A driver steers a tracked carrier by pulling a rod, which turns a spindle on the gearbox and opens one track's clutch. This arm links rod and spindle.

Datum: the spindle's axis and the foot of its hexagon.
- Hexagon: 17 mm across flats, 15 mm high, with one axis of symmetry along the arm. The arm must sit on it without play.
- Spindle: needs up to 35 N m in normal driving and turns 10 degrees. It can take 60 N m if the driver forces it under full load.
- Rod: a DIN 71752 clevis with a 6 mm slot and 6 mm pin; at most 350 N and 25 mm of stroke.
- The two sides' arms cross over the cover within the same 15 mm of height. One part should serve both sides.
- Outdoors; 200 a year.

The rod's limits fix the length. At 350 N the arm needs at least 100 mm for normal driving; at 10 degrees a 25 mm stroke allows about 140 mm. I take 125 mm, which gives 280 N and 22 mm.

The arm is milled from C45, but its hexagonal hole is broached, because a milling cutter would leave round corners that foul the spindle's. The hub fills the 15 mm hexagon, but the blade is only 5.8 mm thick and flush with one face. Turned over, the same part has its blade at the top, so the two blades cross with 3.4 mm between them. The 5.8 mm also suits the clevis, and the eye is 6.2 mm for its pin.

To remove play, the hub is slit by 2 mm and an M6 screw through an ear closes it on the hexagon.

The blade tapers towards the eye as the bending falls. Beside the hub it is 29 mm wide. Forced to 60 N m, the rod pulls 480 N, and 480 N × 110 mm gives 65 MPa.

The part in FreeCAD (millimetres):

```python
"""Steering arm. Its eye takes a DIN 71752 clevis 6 x 12 on the buyer's pull rod. The right arm is the left one turned over."""

import math
import FreeCAD as App
import Part
from FreeCAD import Vector


def polar(r, angle, about=(0, 0)):
    return Vector(about[0] + r * math.cos(math.radians(angle)), about[1] + r * math.sin(math.radians(angle)), 0)


def bearing_of(a, b):
    """The direction from a to b, in degrees."""
    return math.degrees(math.atan2(b[1] - a[1], b[0] - a[0]))


SPINDLE_HEX = 17
ARM_HUB = (15.5, 15)
ARM_T = 5.8
ARM_L = 125
ARM_EAR, ARM_SLIT, ARM_SCREW_X, ARM_EYE = (28, 11), 2, -19, 6.2


def hexagon(across_flats):
    r = across_flats / 2 / math.cos(math.radians(30))
    return Part.Face(Part.makePolygon([polar(r, 60 * (i % 6)) for i in range(7)]))


def pear(a, b):
    """The outline round two circles (x, y, radius)."""
    along, lean = bearing_of(a, b), math.degrees(math.acos((a[2] - b[2]) / math.dist(a[:2], b[:2])))
    a_arc = [polar(a[2], along + t, a) for t in (lean, 180, -lean)]
    b_arc = [polar(b[2], along + t, b) for t in (-lean, 0, lean)]
    return Part.Face(Part.Wire([
        Part.Arc(*a_arc).toShape(),
        Part.LineSegment(a_arc[2], b_arc[0]).toShape(),
        Part.Arc(*b_arc).toShape(),
        Part.LineSegment(b_arc[2], a_arc[0]).toShape(),
    ]))


(hub, height), (ear, half) = ARM_HUB, ARM_EAR
up = Vector(0, 0, height)

# A slit hub on the spindle's hexagon, the ear that closes it, and the blade.
lug = Part.makeBox(ear, 2 * half, height, Vector(-ear, -half, 0))
corners = [e for e in lug.Edges
           if abs(e.CenterOfMass.x + ear) < 0.01 and abs(e.CenterOfMass.z - height / 2) < 0.01
           and abs(e.Length - height) < 0.01]
lug = lug.makeFillet(2, corners)
arm = pear((0, 0, hub), (ARM_L, 0, 7)).extrude(up).fuse(lug).removeSplitter()
arm = arm.cut(hexagon(SPINDLE_HEX + 0.2).extrude(up))
arm = arm.cut(Part.makeBox(ear + 1, ARM_SLIT, height, Vector(-ear - 1, -ARM_SLIT / 2, 0)))

arm = arm.cut(Part.makeBox(ARM_L, 4 * hub, height, Vector(hub, -2 * hub, ARM_T)))
arm = arm.cut(Part.makeCylinder(ARM_EYE / 2, height + 2, Vector(ARM_L, 0, -1)))

# M6
along_y = Vector(0, 1, 0)
arm = arm.cut(Part.makeCylinder(3.3, half + 1, Vector(ARM_SCREW_X, -half - 1, height / 2), along_y))
arm = arm.cut(Part.makeCylinder(3, half + 1, Vector(ARM_SCREW_X, 0, height / 2), along_y))

result = arm.removeSplitter()
Part.show(result)
```
